Design the piece that insulates the front half of a motor's steel core and holds its windings there. The core is 14 mm long with a 38.8 mm bore and twelve teeth 4 mm wide; its slots run from 20.5 to 30 mm radius at the teeth, and to 31 mm midway between them, with 2.6 mm mouths. Six pegs that lock its sheets together stand 0.25 mm out of its front face, from 31.4 mm radius outwards, and a second insulator comes in from the rear. Each tooth is needle-wound with 30 turns of 0.7 mm wire that build up 2.6 mm, and three more wires, one for each phase, must each cross half round this end without touching one another; a cover stands 7 mm ahead of the core's front face, the case round it is 66 mm across, the supply is 24 V, and 30,000 are needed a year.

One moulding in flame-retardant PA6 does both jobs. A 0.8 mm plate covers the core's end out to 31.2 mm radius, 0.2 mm inside its pegs, and twelve slot liners, 0.75 mm thick at the root, reach 6.9 mm into the core. That is just short of half its length, and leaves 0.2 mm between the two insulators when their plates seat. Sheets only 1.5% thin would use this up over the core's 28, so the core must be stacked to length, 13.9 mm at the least, and not by count. The liners' tips are bevelled to find the slots.

Cheeks 8 mm wide and an outer wall keep the turns on their teeth. The cheeks stand 2.8 mm above the plate, just over the winding's 2.6 mm.

The crossing wires run round the outside of that wall, in three grooves 1 mm wide at the rim, with 0.6 mm ribs between them. The grooves are 0.8 mm deep at the middle of each flat, and run out towards the slits, 1.8 mm wide, through which the wires pass. Two slides in the mould form them. The whole stands 5.6 mm high, which leaves 1.4 mm to the cover.

CAD program (CadQuery, mm):

```python
"""Front insulator. A crossover leaves its coil through a slit, and is drawn tight in its phase's groove round the outside of the wall."""

import cadquery as cq
from math import cos, radians, sin, tan

MAGNET_D = 38
TEETH = 12
TOOTH_PITCH = 360 / TEETH
AIR_GAP = 0.4
STATOR_BORE = MAGNET_D + 2 * AIR_GAP
SHEET_T = 0.5
SHEETS = 28
STACK_L = SHEETS * SHEET_T
TOOTH_W = 4
SHOE_BACK = 20.5
YOKE_INSIDE = 30
SLOT_MOUTH = 2.6
SLOT_CORNER_R = 0.3
LINER_T = 0.8
LINER_PLAY = 0.05
LINER_LEAD_IN = (1, 0.15)  # long, deep
BOBBIN_H = 3.6
BOBBIN_WALL = 1
CHEEK_W = 8
GUIDE_GROOVE_W = 1  # one groove for each phase's crossover, round the front insulator's wall
GUIDE_RIB_T = 0.6
GUIDE_SLIT_W = 1.8
FRONT_PLATE_D = 62.4
WINDING = {"U": (45, 15, -165, -135), "V": (75, 105, 285, 255), "W": (135, 165, 345, 315)}


def slope(angle):
    return tan(radians(angle))


def turned(points):
    """A body of revolution about z from its (radius, z) outline."""
    return cq.Workplane("XZ").polyline(points).close().revolve(360, (0, 0, 0), (0, 1, 0))


def slot_wall(inset, half_mouth=SLOT_MOUTH / 2):
    """Corners of the slot that lies on +x, from one side of its mouth round to the other."""
    half = radians(TOOTH_PITCH / 2)
    shoe, yoke, flank = SHOE_BACK + inset, YOKE_INSIDE - inset, TOOTH_W / 2 + inset
    mouth = ((shoe - half_mouth * sin(half)) / cos(half), half_mouth)
    side = [mouth, *[(u * cos(half) + flank * sin(half), u * sin(half) - flank * cos(half)) for u in (shoe, yoke)]]
    return [*side, (yoke / cos(half), 0), *[(x, -y) for x, y in reversed(side)]]


def slot_outline(inset):
    """The slot with its mouth, which opens into the bore."""
    into_bore = STATOR_BORE / 2 - 1
    return [(into_bore, SLOT_MOUTH / 2), *slot_wall(inset), (into_bore, -SLOT_MOUTH / 2)]


COIL_INSIDE = SHOE_BACK + LINER_T
COIL_OUTSIDE = YOKE_INSIDE - LINER_T
WALL_OUTSIDE = COIL_OUTSIDE + BOBBIN_WALL + 0.2
GUIDE_PITCH = GUIDE_GROOVE_W + GUIDE_RIB_T
GUIDE_H = LINER_T + len(WINDING) * GUIDE_PITCH


def slot_liner():
    """It hangs below z = 0 in the slot on +x, and its tip is bevelled to enter it."""
    length, (lead, bevel) = STACK_L / 2 - 0.1, LINER_LEAD_IN
    taper = length * slope(0.5)
    sections = []
    for z, outer, inner in ((0, 0, 0), (lead - length, taper, taper), (-length, taper + bevel, taper)):
        mouth = SLOT_MOUTH / 2 + outer
        outside = [cq.Vector(x, y, z) for x, y in slot_wall(LINER_PLAY + outer, mouth)]
        inside = [cq.Vector(x, y, z) for x, y in slot_wall(LINER_T - inner, mouth)]
        section = cq.Wire.makePolygon([*outside, *reversed(inside)], close=True)
        corners = [v for v in section.Vertices() if any((v.Center() - p).Length < 0.01 for p in outside[1:-1])]
        sections.append(section.fillet2D(SLOT_CORNER_R, corners))
    return cq.Solid.makeLoft(sections, True)


def at_slots(shape):
    """The shape on +x, repeated at every slot."""
    return cq.Workplane().polarArray(0, 0, 360, TEETH).eachpoint(lambda loc: shape.moved(loc))


def ring_polygon(to_flat):
    """A polygon on the end plate with a side for each tooth and its corners at the slots."""
    return cq.Workplane("XY", origin=(0, 0, LINER_T)).polygon(TEETH, 2 * to_flat / cos(radians(TOOTH_PITCH / 2)))


def insulator(plate_d, wall):
    """End plate on z = 0, slot liners below it, and above it the cheeks and the wall between which the coils are wound."""
    coil_space = ring_polygon(COIL_OUTSIDE + 0.1).extrude(GUIDE_H, taper=-1)
    cheeks = (
        cq.Workplane("XY", origin=(0, 0, LINER_T))
        .polarArray(COIL_INSIDE - BOBBIN_WALL / 2, TOOTH_PITCH / 2, 360, TEETH)
        .rect(BOBBIN_WALL, CHEEK_W)
        .extrude(BOBBIN_H - LINER_T, taper=1)
    )
    slot = cq.Workplane("XY").polyline(slot_outline(LINER_T)).close().extrude(LINER_T)
    plate = (
        cq.Workplane("XY")
        .circle(plate_d / 2)
        .circle(STATOR_BORE / 2 + 0.4)
        .extrude(LINER_T)
        .cut(at_slots(slot.val()))
    )
    return plate.union(wall.cut(coil_space)).union(cheeks).union(at_slots(slot_liner()))


rim, flare = FRONT_PLATE_D / 2, 0.1
wall = ring_polygon(WALL_OUTSIDE).extrude(GUIDE_H - LINER_T)
for k in range(len(WINDING)):
    top = LINER_T + (k + 1) * GUIDE_PITCH
    root = min(top + flare, GUIDE_H)
    wall = wall.union(turned([(COIL_OUTSIDE, top - GUIDE_RIB_T - 2 * flare), (rim, top - GUIDE_RIB_T), (rim, top), (COIL_OUTSIDE, 2 * root - top)]))
slits = (
    cq.Workplane("XY", origin=(0, 0, LINER_T))
    .polarArray(WALL_OUTSIDE, 0, 360, TEETH)
    .rect(4, GUIDE_SLIT_W)
    .extrude(GUIDE_H, taper=-1)
)
wall = wall.cut(slits)

result = insulator(FRONT_PLATE_D, wall)
```
